Design the busbar that carries a meter row through its main breaker cabinet. Three phases and neutral make four per cabinet, 4,800 a year. The row fixes the section at 60 mm high by 10 thick, and the pitch at 87.

Measure from the cabinet's middle. The bar stands out to −416. The next cabinet's bar starts at +355. M12 joint bolts at −417 and +354 are shared with the neighbours; their 12 mm square necks reach 2 mm into the bars' thickness. An 8 mm shoulder screw at +302 carries the splice plates.

Insulating columns take M6 screws at −320, −163.5, −48.5, +105 and +266, and grip the bar's edges. Risers, each with three M10 bolts at 28 pitch, centre on −221, −106, +9 and +190 for A, B, C and neutral. No spanner reaches behind.

Load is 1,200 A each way at 40 °C, with 65 K rise allowed. A fault pushes edgewise with 111 kN/m; the longest span is 185 mm.

With the section fixed, only the material can hold the temperature down. 1,200 A over 60 × 10 is 2.0 A/mm², and 1,200 / (47.5 × 10) = 2.5 beside the largest holes. Aluminium would lose about 1.75 times the heat there, so the bar is copper, tinned for its bolted laps. It is sawn from flat bar to 769 mm, then drilled and notched in one set-up.

One bar serves all four places. It has all twelve riser holes, though each place uses three. They are 12.5 mm, for press-in M10 nuts, because nobody can hold a nut behind the bar. All lie on the centre line, where they cost little strength.

The fault bends the bar across its 60 mm height: 111 × 185² / 10 / 6,000 = 63 MPa.

Each end stops 1 mm from its joint bolt's axis and has an 18 mm round notch. Two bars together thus clear the bolt's square neck, which is about 16 mm over its corners.

CAD program (build123d, mm):

```python
"""Cross bar."""

from functools import cache
from build123d import *

WIDTH = 767
BODY_T = 2
HALF = WIDTH / 2 - BODY_T
GASKET_T = 4
BAR_W = 60
BAR_T = 10
UNIT_PITCH = 2 * (HALF + GASKET_T)  # ganged units each keep their gasket, which leaves room for both roofs and their rivets
JOINT_X = 354
KEEPER_X = 302
INSULATOR_X = (-320, -163.5, -48.5, 105, 266)
RISER_BOLTS = (-28, 0, 28)
BAR_NUT_HOLE = 12.5
BAR_NOTCH = 18
M6_HOLE = 6.6
M8_HOLE = 9
BREAKER_X = -106
POLE_PITCH = 115
POLES = (-POLE_PITCH, 0, POLE_PITCH)
NEUTRAL_X = 190


def patch(xs, ys, r=0):
    """A rectangle between two pairs of limits."""
    with BuildSketch() as sketch:
        with Locations((sum(xs) / 2, sum(ys) / 2)):
            Rectangle(abs(xs[1] - xs[0]), abs(ys[1] - ys[0]))
        if r:
            fillet(sketch.vertices(), r)
    return sketch.sketch


def circles(d, points=((0, 0),)):
    with BuildSketch() as sketch:
        with Locations(*points):
            Circle(d / 2)
    return sketch.sketch


def about(size, middle=0):
    return middle - size / 2, middle + size / 2


def along(axis, sketch, limits, mode=Mode.ADD):
    """Extrudes a sketch between two limits. Along X it lies in (Y, Z), along Y in (X, Z), along Z in (X, Y)."""
    low, high = sorted(limits)
    plane = {"X": Plane.YZ.offset(low), "Y": Plane.XZ.offset(-high), "Z": Plane.XY.offset(low)}[axis]
    extrude(plane * sketch, high - low, dir=plane.z_dir, mode=mode)


def cut(axis, sketch, limits):
    along(axis, sketch, limits, Mode.SUBTRACT)


RISER_X = [BREAKER_X + x for x in POLES] + [NEUTRAL_X]
BAR_JOINTS = JOINT_X - UNIT_PITCH, JOINT_X
BAR_ENDS = BAR_JOINTS[0] + 1, BAR_JOINTS[1] - 1
BAR_NUTS = [(x + step, 0) for x in RISER_X for step in RISER_BOLTS]
BAR_SCREWS = [(x, 0) for x in INSULATOR_X]


@cache
def make_cross_bar():
    """One bar for all four places. Each end is notched for the joint bolt that it shares with the next unit's bar."""
    with BuildPart() as bar:
        along("Z", patch(BAR_ENDS, about(BAR_W)), (0, BAR_T))
        cut("Z", circles(BAR_NOTCH, [(x, 0) for x in BAR_JOINTS]), (0, BAR_T))
        cut("Z", circles(BAR_NUT_HOLE, BAR_NUTS), (0, BAR_T))
        cut("Z", circles(M6_HOLE, BAR_SCREWS), (0, BAR_T))
        cut("Z", circles(M8_HOLE, [(KEEPER_X, 0)]), (0, BAR_T))
    return bar.part


result = make_cross_bar()
```
